A hand-worked crank stretches a strong spring in a switch mechanism. The pin between them also meets the end stops. Measure from the crank's spring-side face; plus is toward the spring.

- Crank: 10 mm plate of stainless 304 with an 18 mm hole, on a radius of 125 mm.
- Spring: 50 mm outside, pulling up to 1,770 N. It hooks over a sheave 28 mm in diameter and 12 mm wide with a 16 mm bore. The sheave turns through a small angle and is kept on by an E-clip for a 12 mm groove.
- A fixed plate lies from -17 to -25. The ends of its 18.5 mm slot stop the pin, with 1,450 N at the hardest hand pull.
- Two shock absorbers act on the pin at -40. If the crank is let go at the worst moment, one takes 44 J in 14 mm.
- Beyond -48 there is a stiffener.
- SF6, 500 a year.

One turned pin does all three jobs. The sheave's middle stands at +26, so that the 50 mm spring clears the crank by 1 mm. A 30 mm body fills the distance and gives the 28 mm sheave a full shoulder. The sheave runs on 15.9 mm, between shoulder and clip.

The tail, just under 18 mm, passes through the crank and the slot to -44, 4 mm beyond the absorbers' axis. At the crank's face, the spring bends it with 1,770 x 26 = 46 N m: 81 MPa.

The shock absorber is harder on it. 44 J in 14 mm is 3.1 kN on average, 30 mm from the crank's far face: 94 N m, or 166 MPa. The usual reckoning for the peak is 1.5 times the average: 4.7 kN, 141 N m and 249 MPa. Stainless 304 yields at about 205, so a tail of it would be a fifth over its yield and might stay bent. A thicker tail would not pass the slot. The pin is therefore turned from duplex 1.4462, which yields at 450. That bears 8.5 kN, or 2.7 times the average. The absorber's peak force must still be tested against it.

Like 304, duplex welds to the crank, which fixes the pin without any thread. The filler is duplex too.

The model, in CadQuery:

```python
"""Crank pin, of duplex stainless steel 1.4462: 304 would yield under the shock absorber."""

import cadquery as cq

FRAME_Y = (263, 518, 730)
FRAME_T = 8
PLATE_T = 8
PILLAR_L = 85
REAR_Y = FRAME_Y[2] + FRAME_T + PLATE_T
FRONT_Y = REAR_Y + PILLAR_L
CRANK_T = 10
CRANK_Y = FRONT_Y - 7
SPRING_Y, SPRING_PIN_D, SPRING_PIN_BODY, SPRING_PIN_TAIL, SPRING_PIN_END, SPRING_CLIP = 788, 16, 30, 18, 10.5, 6.15
BLOCK_H = 30


def spring_pin(tail, reach, end):
    """Welded in by its tail; the spring's sheave turns between its shoulder and a clip."""
    r, body, run = SPRING_PIN_TAIL / 2 - 0.02, SPRING_PIN_BODY / 2, SPRING_PIN_D / 2 - 0.05
    shoulder, clip = reach - SPRING_CLIP, reach + SPRING_CLIP
    return (
        cq.Workplane("XZ")
        .polyline([
            (0, -tail), (r - 0.8, -tail), (r, -tail + 0.8), (r, 0), (body, 0), (body, shoulder),
            (run, shoulder), (run, clip), (6, clip), (6, clip + 1.35), (run, clip + 1.35),
            (run, end - 0.8), (run - 0.8, end), (0, end),
        ])
        .close()
        .revolve(360, (0, 0), (0, 1))
    )


reach = CRANK_Y - CRANK_T - SPRING_Y

result = spring_pin(FRONT_Y + PLATE_T + BLOCK_H / 2 + 4 - CRANK_Y + CRANK_T, reach, reach + SPRING_PIN_END)
```
